- Fixed outside a switch box's side wall. It stops the hand lever at ON and OFF, helps carry its shaft, and lets a padlock hold it at OFF.
- Datum: shaft centre on the wall's outer face; x toward the top of the box, y toward its cover.
- Shaft: 12 mm diameter. The 1.2 mm wall is its other bearing.
- 4 mm rivets at x = ±40, y = 31.5, with 8.5 mm heads.
- Lever: 22 mm wide, between 5.0 and 7.5 mm from the wall, swinging 23° each side of y. A wave washer 18 mm across needs 0.7 mm behind it.
- At OFF the lever leans to -x. Its padlock slot is then centred near x = -29, y = 69. Shackle 8 mm; it passes in front of the box's cover, whose face is at y = 67.5.
- Above y = 86 at OFF the lever cranks outward; stay below.
- Load: 100 N at the grip, 114 mm from the shaft, against either stop.
- Outdoors; 60,000 a year.

One pressed sheet can do all three jobs if it steps around the lever. I use 1.5 mm galvanised steel, pressed first and pierced afterwards so that the holes stay true, then painted.

The lower part lies on the wall. A boss lifts it 2.8 mm around the shaft. This spreads the two bearings over 5.5 mm instead of 2.7, and leaves the washer its 0.7 mm.

Above, the sheet steps out to a band whose outer face is 13.5 mm from the wall. The lever passes through a window in the step, 7 mm wide and 62.5 mm long, whose ends are the stops. They act 54 mm along the lever, so 100 N at the grip becomes 100 x 114 / 54 = 211 N. The leaning lever meets each end on a line only 2.5 mm long, so how far that edge beds in is to be tested.

A horn rises to y = 85 with a 19.5 x 12 mm slot, which meets the lever's slot only at OFF. A pressed rib stiffens the band.

CAD program (CadQuery, mm):

```python
"""Guard, in the box's coordinates.

The brief's datum is at (81, 105, 22.5); its x is +Y here, its y is +Z, and +X points away from the wall.
"""

from math import cos, radians, sqrt, tan
import cadquery as cq

HALF = 81
AXIS_Y, PIVOT_Z, SWING = 105, 22.5, 23
GUARD_T, GUARD_W, GUARD_LOW, WEB_Z, BAND_X, BAND_Z = 1.5, 95, 7, 68, 94.5, 80
BOSS_R, BOSS_Z, BOSS_H = 38.5, 37, 2.8
RIVET_HOLE = 4.2
RIVET_PITCH = 80
RIVET_Z = 54
LEVER_W = 22
WINDOW_X, WINDOW_W = 87.8, 7
WINDOW_L = 2 * (WEB_Z - PIVOT_Z) * tan(radians(SWING)) + LEVER_W / cos(radians(SWING))
SHAFT_D = 12


def side_plane(x, z=0):
    """Parallel to the lever's wall, with its origin at the pivot's y and at height z."""
    return cq.Workplane("YZ", origin=(x, AXIS_Y, z))


def guard_form(inset):
    plate, band, web = HALF + GUARD_T - inset, BAND_X - inset, WEB_Z - GUARD_T + inset
    step = (
        cq.Workplane("XZ", origin=(0, AXIS_Y + GUARD_W / 2 + 10, 0))
        .polyline([(HALF - 10, -5), (plate, -5), (plate, web), (band, web), (band, 120), (HALF - 10, 120)])
        .close()
        .extrude(GUARD_W + 20)
    )
    for x, radius in ((plate, GUARD_T + inset), (band, 2 * GUARD_T - inset)):
        step = step.edges(cq.selectors.NearestToPointSelector((x, AXIS_Y, web))).fillet(radius)

    boss = side_plane(plate, BOSS_Z)
    for rise in (0, BOSS_H):
        r = BOSS_R - 1.5 * rise
        flat = WEB_Z - 2 * GUARD_T - 0.2 - BOSS_Z - rise
        half_flat = sqrt(r**2 - flat**2)
        boss = (
            boss.workplane(offset=rise)
            .moveTo(-half_flat, flat)
            .threePointArc((0, -r), (half_flat, flat))
            .close()
        )
    boss = boss.loft(ruled=True)

    # rib along the band
    rib = side_plane(band, BAND_Z - 5.2).slot2D(46, 6).extrude(1.2, taper=55)
    # bead in the boss
    bead = side_plane(plate + BOSS_H, 58.5).slot2D(30, 3.5).extrude(-0.7, taper=55)
    return step.union(boss).union(rib).cut(bead)


w = GUARD_W / 2
corners = [(-w, GUARD_LOW), (w, GUARD_LOW), (w, BAND_Z), (39.5, BAND_Z), (39.5, 98.5), (23, 98.5),
           (12, BAND_Z), (-11, BAND_Z), (-16, 107.5), (-41, 107.5), (-36, BAND_Z), (-w, BAND_Z)]
radii = [2, 2, 5, 2, 9.5, 11, 2, 2, 11.5, 12, 3, 5]

outline = side_plane(HALF).polyline(corners).close().extrude(20)
for (y, z), radius in zip(corners, radii):
    corner = cq.selectors.NearestToPointSelector((HALF + 10, AXIS_Y + y, z))
    outline = outline.edges(corner).fillet(radius)

guard_holes = (
    side_plane(HALF)
    .moveTo(0, PIVOT_Z)
    .circle(SHAFT_D / 2 + 0.2)
    .pushPoints([(-RIVET_PITCH / 2, RIVET_Z), (RIVET_PITCH / 2, RIVET_Z)])
    .circle(RIVET_HOLE / 2)
    .moveTo(-26.5, 92)  # padlock, 8 shackle
    .slot2D(19.5, 12, 102)
    .extrude(20)
)

# its ends stop the lever
window = cq.Workplane("XY", origin=(WINDOW_X, AXIS_Y, WEB_Z - GUARD_T / 2)).box(WINDOW_W, WINDOW_L, GUARD_T)

guard = (
    guard_form(0)
    .cut(guard_form(GUARD_T))
    .intersect(outline)
    .cut(guard_holes)
    .cut(window)
)

result = guard
```
